Liquid that has merged in a filter element must sink down its outside and drip off without being blown back into the clean air. The part that does this goes over a support tube 63.8 mm across, between two end caps whose rims are 69.4 mm across and 236 mm apart. Round it is a bowl with a bore of 85 mm at the lower cap and 95 mm at the upper one, where about 50 m³/h of air at 7 bar rises and leaves; 10,000 are needed a year, for oily water at 5 to 55 °C.

Open-cell foam lets the air out through its pores and gives the drops a path down inside it, out of the rising stream. A plain tube is enough, cut to length from stock.

Its 64 mm bore slides over the support tube with 0.1 mm a side. At 236 mm long it just fills the gap between the rims, so no bare band of the element is left.

The wall is 4 mm, which makes the sleeve 72 mm across. It therefore stands 1.3 mm out beyond the lower cap's rim, and drops fall free instead of collecting on the cap. The ring left at the upper end is π/4 × (95² − 72²) = 3,000 mm², so the air rises there at under 5 m/s.

The model, in CadQuery:

```python
"""Drainage sleeve."""

import cadquery as cq

PACK_L = 250
SLEEVE_R = 32
SLEEVE_T = 4
CAP_RIM_H = 8
BED_H = 1
SLEEVE_L = PACK_L - 2 * (CAP_RIM_H - BED_H)
inner_r = SLEEVE_R
thickness = SLEEVE_T
length = SLEEVE_L

plain = (
    cq.Workplane("XY")
    .circle(inner_r + thickness)
    .circle(inner_r)
    .extrude(length)
)

result = plain
```
